An RF generator has a 100 kHz ring transformer that isolates its output from rectified mains. This part is the insulation between the two windings.

- It goes over the finished primary, a closed ring 67 mm outside, 30 mm in the bore and 19 mm high, with section corners rounded to 4 mm.
- The primary's two sleeved leads come out side by side through the outer face at mid-height. Together they need an opening 8 mm wide and 3 mm high. Everything else must be covered.
- The secondary is then wound tightly on top, 3 mm thick, and stays clear of the leads.
- A clamp spigot of 22.6 mm diameter must still enter the secondary's bore.
- In operation the primary sees peaks of 324 V and the secondary 405 V. Insulation must be reinforced, as the output side shares its ground with the low-voltage controls.
- Heat from the core and primary leaves through this layer.
- 800 a year.

The primary is a closed ring, so a one-piece moulded cover can't be slipped over it, and a split one would leave a seam between the windings. I wrap polyimide tape round the ring instead. It needs no mould at 800 a year, and each overlapping layer covers the edges and pinholes of the one below.

The wrap is 0.5 mm thick in the bore. The same turns of tape spread out over the longer way round the outer face, so there it is only 0.5 x 30 / 67, or about 0.22 mm. If the two peak voltages add, that thinnest place sees (324 + 405) / 0.22, or about 3.3 kV/mm, which is still low for polyimide. The reinforced rating is still to be tested. The bore sets the upper limit: 30 mm less two 3 mm thicknesses of secondary and the 22.6 mm spigot leaves 0.7 mm a side. At 0.5 mm, the spigot keeps 0.2 mm all round. A thin wrap also adds little to the path of the heat.

The tape follows the primary's rounded section, so it has no sharp corner to be cut on when the secondary is pulled tight. The model draws 0.5 mm all over, as the room to keep for the wrap: 68 mm outside, 29 mm in the bore and 20 mm high. The finished ring is about 67.4 mm outside. Its only opening is 8 x 3 mm, closed round the lead sleeves.

The model, in CadQuery:

```python
"""Power barrier. Reinforced insulation between mains and output; it closes round the sleeves of the primary's leads."""

import cadquery as cq

CORE = (61, 36, 13)
BUILD = 3
BARRIER = 0.5


def ring(build):
    profile = (
        cq.Sketch()
        .rect((core[0] - core[1]) / 2 + 2 * build, core[2] + 2 * build)
        .vertices()
        .fillet(1 + build)
        .moved(cq.Location(((core[0] + core[1]) / 4, 0, 0)))
    )
    return cq.Workplane("XZ").placeSketch(profile).revolve(360, (0, 0, 0), (0, 1, 0))


core = CORE
under = BUILD
over = BUILD + BARRIER
gap = (8, 3)

# the room that a winding fills, from `under` to `over` off its ring core, with a gap for the leads
shell = ring(over).cut(ring(under))
shell = shell.cut(
    cq.Workplane("XY", origin=(0, -core[0] / 2 - BUILD, 0)).box(gap[0], 4 * BUILD, gap[1])
)

result = shell
```
